Design a seal for a small battery hatch. The hatch sits in the steel connector plate of an industrial robot, in a dusty hall where greasy hands open it to change cells.

All sizes are from the hatch's centre. The opening in the plate is 90 mm wide and 114 mm high, with 4 mm corner radii. A flat steel cover, 124 x 148 x 2 mm with 6 mm corner radii, closes it from outside. Four M5 screws at (±54, ±66) go through the cover into threads in the plate.

A circuit board of 80 x 104 mm is fixed to the cover's back, on the same centre, and must pass through the opening with the seal in place. There is no pressure difference, only dust and the odd splash. The yearly need is 150.

Dust and splashes without pressure call for no more than a flat ring under the cover. It is soft closed-cell NBR sponge, because of the grease and the thin cover, and is cut by knife from 2 mm sheet. Such sponge often contains PVC, which gives off hydrogen chloride under a laser.

The outside matches the cover, 124 x 148 mm, so no edge sticks out to be caught. The inside matches the opening, 90 x 114 mm, which leaves the board 5 mm on every side as it goes in. Between them lies a band 17 mm wide.

The four holes are 5.5 mm, for M5 screws, with 5.2 mm of rubber left between each hole and the outer edge. The board side of each hole has more than twice that.

The screws are turned half a turn after their heads and the ring touch the cover, which at 0.8 mm pitch squeezes the ring beside them to about 1.6 mm, and no further. The sponge then loads each screw with less than 120 N, so the screws need a nylon patch on the thread to keep them from working loose. With a 2 mm cover and 132 mm between screws on the long sides, the squeeze is least halfway along them. The sponge pushes back with less than 1 N per mm of band, which leaves about 0.2 mm of squeeze there. Solid NBR, even at 40 Shore A, would take at least 6 N per mm for the same squeeze, and the cover would bow clear of it.

The model, in CadQuery:

```python
"""Hatch gasket."""

import cadquery as cq


def grid_of(width, height, at=(0, 0)):
    return [(at[0] + i * width / 2, at[1] + j * height / 2) for i, j in ((1, 1), (-1, 1), (-1, -1), (1, -1))]


CLEARANCE = {3: 3.4, 4: 4.5, 5: 5.5, 6: 6.6, 8: 9, 10: 11, 12: 13.5, 16: 17.5, 20: 22}
GASKET = 2
HATCH = (90, 114)
HATCH_COVER = (124, 148, 2)
HATCH_SCREWS = grid_of(108, 132)

opening = cq.Workplane("XY").rect(*HATCH).extrude(GASKET).edges("|Z").fillet(4)

gasket = (
    cq.Workplane("XY")
    .rect(*HATCH_COVER[:2])
    .extrude(GASKET)
    .edges("|Z")
    .fillet(6)
    .cut(opening)
    .cut(cq.Workplane("XY").pushPoints(HATCH_SCREWS).circle(CLEARANCE[5] / 2).extrude(GASKET))
)

result = gasket
```
